A tarpaulin hood over a leaf tray needs two ribs under it on each side, to keep its shape when it is wet or when someone leans on it with 50 N. This is the rear one, 60 a year. Taking the tray's ledge as zero height and the machine's middle as zero width, the rib starts at the side of a ridge tube, 30 mm out and 404 to 424 mm high, and ends on the ledge. Between them the fabric's underside runs through corners at 80 mm out and 424 high, 450 and 493, 688 and 442, and 812 and 0, the first three rounded by 300, 700 and 110 mm.

The rib has to follow the fabric and must not cut it, so it is a round rod, bent to the hood's line and set inward by half its thickness. That makes the centre-line radii 305, 695 and 105 mm.

Ten millimetres is enough. If 50 N presses in the middle of the 780 mm span and both ends only rest, the moment is 9.8 N m and the stress 99 N/mm². 6063 carries that once it is aged. It is bent in temper T4 and aged to T6 afterwards. The tightest bend, with its radius of 105 mm, stretches the rod's skin by 4.8%, which T4 takes easily and with less spring-back than T6.

The upper end is cut square to butt on the ridge's side, where it is welded. The weld softens the rod there to a yield of about 65 N/mm². Held stiffly, this end would take 7.3 N m and 74 N/mm² under the same 50 N, so its skin may give a little. The load then shifts toward the case reckoned above, which the aged middle carries. The lower end stops 0.5 mm above the ledge, so it fits without forcing and comes to rest there under load. The load also spreads this foot outward against the fabric, which a sharp sawn edge could cut. The foot's edge is therefore rounded by 1 mm all round, before the rod is welded in. All bends lie in one plane, so the same rod turned round serves the other side.

The part in CadQuery (millimetres):

```python
"""Rear hood bow."""

from math import atan2, cos, hypot, sin, tan
import cadquery as cq

SPINE_TUBE = (60, 20, 2)
SPINE_TOP = 945
STRINGER_TOP = 520
PANEL_T = 1
HOOD_FOOT = 812
HOOD_BOW, HOOD_BOW_ROWS, HOOD_BOW_PLAY = 10, (1, 3), 0.3  # two bows a side carry it
HOOD_BOW_EDGE = 1  # rounds the foot, so that it can't cut the fabric; this adds 0.2 to the play
HOOD_ROWS = (  # y, crest x and z, shoulder x and z; heights count from 521 below the ledge, and this bow lies at the fourth row
    (-210, 330, 951, 585, 946),
    (30, 365, 968, 612, 952),
    (330, 420, 1000, 660, 965),
    (650, 450, 1014, 688, 963),
    (980, 450, 1002, 696, 946),
)

HOOD_Z = STRINGER_TOP + PANEL_T
HOOD_RADII = (300, 700, 110)


def hood_corners(row, middle_z=SPINE_TOP):
    """The hood's underside at one row, from the middle of the machine to its foot."""
    _, crest_x, crest_z, shoulder_x, shoulder_z = row
    return [(x, z - HOOD_Z) for x, z in ((-10, middle_z), (80, middle_z), (crest_x, crest_z), (shoulder_x, shoulder_z), (HOOD_FOOT, HOOD_Z))]


def bow_point(corner, heading, along):
    """The point of a bow's centre line under the hood, at a distance along a straight from its corner."""
    r = HOOD_BOW / 2
    return (
        corner[0] + along * cos(heading) + r * sin(heading),
        corner[1] + along * sin(heading) - r * cos(heading),
    )


def hood_bow_path(number):
    """The centre line of a bow under the hood, from the spine's side down to the tray's ledge."""
    corners = hood_corners(HOOD_ROWS[HOOD_BOW_ROWS[number]])
    headings = [atan2(b[1] - a[1], b[0] - a[0]) for a, b in zip(corners, corners[1:])]
    path = cq.Workplane("XZ").moveTo(SPINE_TUBE[0] / 2, corners[0][1] - HOOD_BOW / 2)
    for corner, before, after, radius in zip(corners[1:], headings, headings[1:], HOOD_RADII):
        reach = radius * tan(abs(after - before) / 2)
        path = path.lineTo(*bow_point(corner, before, -reach))
        path = path.tangentArcPoint(bow_point(corner, after, reach), relative=False)
    last = headings[-1]
    more = (HOOD_BOW * cos(last) + HOOD_BOW_PLAY) / sin(last)
    return path.lineTo(*bow_point(corners[-1], last, more)).wire()


number = 1

result = (
    cq.Workplane("YZ", origin=(SPINE_TUBE[0] / 2, 0, SPINE_TOP - HOOD_Z - HOOD_BOW / 2))
    .circle(HOOD_BOW / 2)
    .sweep(hood_bow_path(number))
    .faces("<Z")
    .edges()
    .fillet(HOOD_BOW_EDGE)
)
```
